- The box at the front of a snake robot. It carries camera, computer and front axle. Two a year.
- Datum: centre of the metal frame's front face, x forward, z up.
- Frame: four 3.2 mm holes at y ±20, z ±6, for M3 screws from behind; lips 44.4 mm apart above and below.
- Axle: 10 mm, across the robot at x 38, z -15. The wheels' inner faces are at y ±34, and the tyres reach x 73.
- Deck: underside at z 21.9, with 3.2 mm holes at x 6 and 51.5, y ±26.
- Computer: 40 mm square, holes 35 mm apart, parts 8 mm high, 2 W.
- Camera: 30 mm square plate, body 22 mm across and 14 mm deep behind it, lens 9 mm ahead of its seat, two screws at opposite corners of a 22 mm square. It must survive frontal knocks.
- Loads at the axle: 111 N sideways, 57 N upward.

This is an open-topped box of 69 x 62 x 43.8 mm, which fits between the wheels and the frame's lips. Its nose stays 4 mm behind the tyres, so they touch a wall first. It is printed in PETG on its floor, with 3 mm side walls.

The camera sits in a well 11 mm deep, which keeps the lens 2 mm behind the nose. The wall behind it is 7 mm thick, for the screws.

The axle runs through a solid tunnel. Its 10.3 mm hole has a 45° roof, which prints without support. The computer stands on posts, 13 mm above the floor and 1.4 mm above the tunnel, beside six vent slots in each side wall. Its rear edge lies at x 8, and the blocks that hold the inserts are 7.6 mm deep, which leaves a gap of 0.4 mm. Blocks 8 mm deep would touch it, so that a slightly large board or print wouldn't go together. At 7.5 mm they would meet the rear posts along a mere line; now the posts run 0.1 mm into them.

Solid blocks at the rear hold four M3 heat-set inserts, flush with the face, so that the screws clamp them against the frame. The side load gives 111 × 38 = 4.2 N m there, or 53 N on each of two inserts. The upward load adds up to 57 × 38/(2 × 28) = 39 N on each lower one.

CAD program (build123d, mm):

```python
"""Head body. The origin lies 33 mm ahead of the centre of the frame's front face."""

from build123d import *

PILOT = {2.2: 1.9, 2.9: 2.5}  # for screws that form their thread in plastic
PITCH_REACH = 33
FRAME_FRONT = -PITCH_REACH
HEAD_HOLES = (40, 12)
INSERT = (4, 5.7)
WALL = 2
HEAD_AXLE_X = 5
HEAD_DROP = 15
HEAD_W, HEAD_H, HEAD_NOSE, HEAD_WALL, HEAD_CHIN = 62, 43.8, 36, 3, 8  # the tyres stand 4 ahead of the nose
HEAD_TOP = HEAD_H / 2
DECK_SCREWS = [(x, y) for x in (-27, 18.5) for y in (26, -26)]
AXLE_D = 10
AXLE_PLAY = 0.3
COMPUTER_AT = (-5, 0, 15 - HEAD_TOP)
COMPUTER_HOLES = 35
CAMERA = (30, 3)
CAMERA_BODY = (22, 14)
CAMERA_HOLES = [(11, 11), (-11, -11)]
HEAD_CAMERA_Z, CAMERA_WALL, WELL = 6.5, 7, 11  # the camera lies in a well
HEAD_PANEL = HEAD_NOSE - WELL
VENT, VENTS, VENT_PITCH, VENT_AT = (3, 16), 6, 6, (-3, 6)
PANEL_PLAY = 0.4
UP = (Align.CENTER, Align.CENTER, Align.MIN)
DOWN = (Align.CENTER, Align.CENTER, Align.MAX)


def corners(across, high):
    return [(u * across / 2, v * high / 2) for u in (1, -1) for v in (1, -1)]


def lying_hole(r):
    """A hole that is printed on its side, with a roof of 45 degrees."""
    with BuildSketch() as hole:
        Circle(r)
        Polygon((0, 0), (0.7 * r, 0.7 * r), (0.35 * r, 1.05 * r), (-0.35 * r, 1.05 * r), (-0.7 * r, 0.7 * r), align=None)
    return hole.sketch


def camera_cutout():
    with BuildSketch() as cutout:
        add(lying_hole((CAMERA_BODY[0] + PANEL_PLAY) / 2))
        with Locations(*CAMERA_HOLES):
            Circle(PILOT[2.2] / 2)
    return cutout.sketch


inside = HEAD_W / 2 - HEAD_WALL
with BuildPart() as body:
    with BuildSketch(Plane.XZ):
        Polygon((FRAME_FRONT, -HEAD_TOP), (HEAD_NOSE - HEAD_CHIN, -HEAD_TOP), (HEAD_NOSE, HEAD_CHIN - HEAD_TOP), (HEAD_NOSE, HEAD_TOP), (FRAME_FRONT, HEAD_TOP), align=None)
    extrude(amount=HEAD_W / 2, both=True)
    with BuildSketch(Plane.XZ):
        floor, front, chin = WALL - HEAD_TOP, HEAD_NOSE - HEAD_WALL, HEAD_CHIN - 1
        Polygon((FRAME_FRONT + HEAD_WALL, floor), (front - chin, floor), (front, floor + chin), (front, HEAD_TOP), (FRAME_FRONT + HEAD_WALL, HEAD_TOP), align=None)
    extrude(amount=inside, both=True, mode=Mode.SUBTRACT)
    with BuildSketch(Plane.XZ):  # the camera's well and the wall behind it
        Polygon((HEAD_PANEL - CAMERA_WALL, floor), (front - chin, floor), (front, floor + chin), (front, HEAD_TOP), (HEAD_PANEL - CAMERA_WALL, HEAD_TOP), align=None)
    extrude(amount=CAMERA[0] / 2 + HEAD_WALL, both=True)
    with Locations((HEAD_PANEL, 0, HEAD_CAMERA_Z)):
        Box(WELL, CAMERA[0] + 1, CAMERA[0] + 1, align=(Align.MIN, Align.CENTER, Align.CENTER), mode=Mode.SUBTRACT)
    # corner posts for the deck, posts for the computer, a tunnel for the axle
    with Locations(*[(x, y, 0) for x, y in DECK_SCREWS]):
        Box(7, 7, HEAD_H)
    with Locations(*[(FRAME_FRONT, y, -HEAD_TOP) for y in (HEAD_HOLES[0] / 2 + 3, -HEAD_HOLES[0] / 2 - 3)]):
        Box(7.6, 14, HEAD_H, align=(Align.MIN, Align.CENTER, Align.MIN))  # 0.4 short of the computer, 0.1 into its posts
    with Locations(*[(COMPUTER_AT[0] + x, y, -HEAD_TOP) for x, y in corners(COMPUTER_HOLES, COMPUTER_HOLES)]):
        Cylinder(3, HEAD_TOP + COMPUTER_AT[2], align=UP)
    with Locations((HEAD_AXLE_X, 0, -HEAD_TOP)):
        Box(AXLE_D + 6, HEAD_W, HEAD_TOP + COMPUTER_AT[2] - 1.4, align=UP)
    extrude(Plane.XZ * Pos(HEAD_AXLE_X, -HEAD_DROP) * lying_hole((AXLE_D + AXLE_PLAY) / 2), amount=HEAD_W, both=True, mode=Mode.SUBTRACT)
    with Locations(*[(x, y, HEAD_TOP) for x, y in DECK_SCREWS]):
        Cylinder(PILOT[2.9] / 2, 9, align=DOWN, mode=Mode.SUBTRACT)
    with Locations(*[(COMPUTER_AT[0] + x, y, COMPUTER_AT[2]) for x, y in corners(COMPUTER_HOLES, COMPUTER_HOLES)]):
        Cylinder(PILOT[2.2] / 2, 7, align=DOWN, mode=Mode.SUBTRACT)
    with BuildSketch(Plane.YZ.offset(FRAME_FRONT)):  # heat-set inserts
        with Locations(*corners(*HEAD_HOLES)):
            Circle(INSERT[0] / 2)
    extrude(amount=INSERT[1] + 1, mode=Mode.SUBTRACT)
    extrude(Plane.YZ.offset(HEAD_PANEL) * Pos(0, HEAD_CAMERA_Z) * camera_cutout(), amount=-CAMERA_WALL, mode=Mode.SUBTRACT)
    with BuildSketch(Plane.XZ):  # vents for the computer, behind the wheels
        with Locations(VENT_AT), GridLocations(VENT_PITCH, 0, VENTS, 1):
            SlotOverall(VENT[1], VENT[0], rotation=90)
    extrude(amount=HEAD_W, both=True, mode=Mode.SUBTRACT)

result = body.part
```
